A tabletop pill dispenser stands on two legs of coated 6 mm wire, and this part joins their rear ends and carries four bought rubber feet, 8 across and 2.2 thick. With x forward from the point under the drum's axis and z up from the table, the wires run level at z 4.7, 238.1 apart, and end at x −43.5; a ramp 44 wide rests here with its flat underside at z 8.2 from x −43 to −30.3, where it slopes down toward the table, has two blind holes 6.5 across and 10 deep at x −37, 24 apart, and must lift off upward by hand for washing. A hand leaning on the drum brings 28 N down at each leg, and we need 100 a year.

The load is small, so a plain bar does: 18 deep, 8.6 high and 247.5 long, printed in PETG on its underside so that the layers run along it. Each wire is glued into a socket 6.4 across and 13 deep, with room for coat and glue. The sockets lie on their sides in the print, so their roofs slope to a narrow flat; that needs no support and holds extra glue.

The ramp drops 0.8 into a recess and over two pegs, 5.9 across and 9 high, with chamfered tops. Gravity holds it, so no tool is needed. The feet sit in recesses that leave the bar 0.4 off the table. The outer pair is at 108 from the middle, inboard of the sockets, which reach down to z 1.5 and would break into the recesses if they met.

CAD program (OpenSCAD, mm):

```openscad
// Crossbar.

$fn = 96;
eps = 0.01;

PLAY = 0.3;  // between printed pieces
LEAD_IN = 0.4;
LEG_Y = 121.5;
LEG_SPLAY = 5;
KINK_X = -28;
SOCKET_D = 6.4;
SOCKET_DEPTH = 13;
BAR_FRONT = -30.5;
BAR_BACK = -48.5;
BAR_BOTTOM = 0.4;
BAR_TOP = 9;
BAR_END = 4.7;
BAR_BACK_R = 7;
BAR_FRONT_R = 2.5;
BAR_END_R = 0.6;
FOOT_D = 8;
FOOT_H = 2.2;
FOOT_X = -43;
FOOT_Y = [-108, -36, 36, 108];
RAMP_W = 44;
RAMP_BACK = -43;
// the ramp lifts off two pegs of the crossbar for washing
RAMP_SEAT = 8.2;
TRAY_PEG_X = -37;
TRAY_PEG_Y = 12;
TRAY_PEG_D = 5.9;
TRAY_PEG_H = 9;

FOOT_END_Y = LEG_Y + KINK_X * tan(LEG_SPLAY);
FOOT_END_Z = (BAR_BOTTOM + BAR_TOP) / 2;

// A hole with a lead-in, down from the origin.
module seat(d, depth) {
    translate([0, 0, -depth])
        cylinder(h = depth + eps, d = d);
    translate([0, 0, -PLAY])
        cylinder(h = PLAY + eps, r1 = d / 2, r2 = d / 2 + PLAY + eps);
}

// Two upright pegs for the ramp, with lead-ins.
module pegs(x, z, height) {
    c = 2 * LEAD_IN;
    for (side = [-1, 1])
        translate([x, side * TRAY_PEG_Y, z])
            rotate_extrude()
                polygon([
                    [0, -eps],
                    [TRAY_PEG_D / 2, -eps],
                    [TRAY_PEG_D / 2, height - c],
                    [TRAY_PEG_D / 2 - c, height],
                    [0, height]
                ]);
}

// The bar's section, drawn in at the back, top and front.
module outline(inset = 0) {
    step = 360 / $fn;
    back_r = BAR_BACK_R - inset;
    front_r = BAR_FRONT_R - inset;
    polygon([
        [BAR_FRONT - inset, BAR_BOTTOM],
        for (a = [0:step:90])
            [BAR_FRONT - BAR_FRONT_R + front_r * cos(a), BAR_TOP - BAR_FRONT_R + front_r * sin(a)],
        for (a = [90:step:180])
            [BAR_BACK + BAR_BACK_R + back_r * cos(a), BAR_TOP - BAR_BACK_R + back_r * sin(a)],
        [BAR_BACK + inset, BAR_BOTTOM]
    ]);
}

// The bar with rounded ends; their bottom edges stay sharp.
module blank() {
    rotate([90, 0, 0])
        hull()
            for (a = [0:360 / $fn:90])
                linear_extrude(2 * (FOOT_END_Y + BAR_END - BAR_END_R * (1 - sin(a))), center = true)
                    outline(BAR_END_R * (1 - cos(a)));
}

// A socket's sloping roof, across the socket's axis.
module roof() {
    base = SOCKET_D * cos(40) - 0.1;
    height = SOCKET_D / 2 * (1 - sin(40)) + 0.1;
    top = base - 2 * height / tan(50);
    translate([0, SOCKET_D / 2 * sin(40)])
        polygon([[-base / 2, 0], [base / 2, 0], [top / 2, height], [-top / 2, height]]);
}

difference() {
    blank();

    for (side = [-1, 1])
        translate([BAR_FRONT, side * FOOT_END_Y, FOOT_END_Z]) {
            // the legs' sockets
            rotate([0, 90, 0])
                seat(SOCKET_D, SOCKET_DEPTH);
            // their roofs slope, and hold the glue
            translate([-SOCKET_DEPTH, 0, 0])
                rotate([90, 0, 90])
                    linear_extrude(SOCKET_DEPTH + eps)
                        roof();
        }

    // the ramp's seat
    translate([RAMP_BACK - LEAD_IN, -RAMP_W / 2 - LEAD_IN, RAMP_SEAT])
        cube([2 * (LEAD_IN - RAMP_BACK), RAMP_W + 2 * LEAD_IN, 2]);

    // recesses for the feet
    for (y = FOOT_Y)
        translate([FOOT_X, y, 0])
            cylinder(h = FOOT_H, r = FOOT_D / 2 + 0.2);
}

pegs(TRAY_PEG_X, RAMP_SEAT, TRAY_PEG_H);
```
